- Charges a breaker's closing spring by hand: 60 J in four strokes of 140° each.
- The hand pulls at 250 mm from the shaft's axis, with 250 N at most.
- Shaft: 15.95 mm in diameter, ending 43 mm in front of the breaker's face. It has a 6 mm cross hole 23 mm in front of that face.
- The breaker's face is flat round the shaft, and the cabinet door's front is 3 mm ahead of it. The handle swings across both, with room for a gloved hand behind the grip.
- It stays on the breaker and hangs down when idle.
- Clean, dry room; handled with bare hands.
- We need 240 a year.

A long arm has to stand well clear of the door, yet drive a shaft that ends close to it. That makes an arm with a deep hub on one end. Milled from a block, about three quarters of the metal would become chips, so it is investment cast in A356. Only the bore and the cross hole are machined, and it is powder-coated.

The arm is 35 × 18 mm and reaches 300 mm from the axis. A hand 90 mm wide and centred at 250 mm ends at 295 mm, so all of it has metal to pull on; an arm of 284 mm would be 11 mm short. Its back is 57 mm from the breaker's face, which leaves room for knuckles. At the hub's edge 250 N gives 56 N m, or 16 MPa in the rounded section. The front edges are rounded by 2.5 mm for the hand. So are the back edges, which the fingers close round: left square, they would press into bare fingers with up to 250 N. The head is 56 mm in diameter, so that its back keeps a flat ring inside this rounding for the 1.2 mm blend at the hub's foot.

The hub is 48 mm in diameter and stops 0.5 mm short of the face. A 6 mm pin carries the 62.5 N m. It bears on 16 mm of wall each side: 62.5/0.032 = 1.95 kN, or 20 MPa. The bore is 43.5 mm deep and ends 1 mm beyond the shaft. At 42.5 mm it would end exactly where the shaft does, and a shaft that is slightly long would bottom before the cross holes line up.

CAD program (CadQuery, mm):

```python
"""Handle, hanging down, with the shaft's axis along y.

y = 0 is the cabinet door's front; the breaker's face is at y = 3, and -y points to the operator.
"""

import math
import cadquery as cq

FEEDER_FACE_Y = 3
HANDLE_Y = -72
HANDLE_L = 300
HANDLE_T = 18

HEAD_R = 28  # leaves a flat ring for the boss's blend inside the rounded back edge
GRIP_W = 35
neck_z = -math.sqrt(HEAD_R**2 - (GRIP_W / 2) ** 2)  # where the grip meets the round head


def handle_casting():
    handle = (
        cq.Workplane("XZ", origin=(0, HANDLE_Y, 0))
        .moveTo(-GRIP_W / 2, neck_z)
        .threePointArc((0, HEAD_R), (GRIP_W / 2, neck_z))
        .lineTo(GRIP_W / 2, -HANDLE_L)
        .lineTo(-GRIP_W / 2, -HANDLE_L)
        .close()
        .extrude(-HANDLE_T)
        .edges("|Y")
        .edges("<Z")
        .fillet(4)
        .faces("|Y")  # front and back: the fingers close round both
        .edges()
        .fillet(2.5)
    )

    # boss, blended into the back of the head
    boss_y = HANDLE_Y + HANDLE_T
    boss = (
        cq.Workplane("XZ", origin=(0, boss_y, 0))
        .circle(48 / 2)
        .extrude(-(FEEDER_FACE_Y - 0.5 - boss_y))
    )
    handle = (
        handle.union(boss)
        .edges(cq.selectors.BoxSelector((-25, boss_y - 1, -25), (25, boss_y + 1, 25), boundingbox=True))
        .fillet(1.2)
    )

    # shallow recess in the front face
    front = cq.Workplane("XZ", origin=(0, HANDLE_Y, 0))
    recess = front.circle(38 / 2).extrude(-1)
    groove = front.center(0, (7 - HANDLE_L) / 2).rect(20, HANDLE_L - 7).extrude(-1)
    return handle.cut(recess.union(groove))


bore = cq.Workplane("XZ", origin=(0, -41, 0)).circle(16 / 2).extrude(-(FEEDER_FACE_Y + 41))  # ends 1 mm beyond the shaft
cross_pin = cq.Workplane("YZ", origin=(-26, -20, 0)).circle(6 / 2).extrude(52)  # cross pin

result = handle_casting().cut(bore).cut(cross_pin)
```
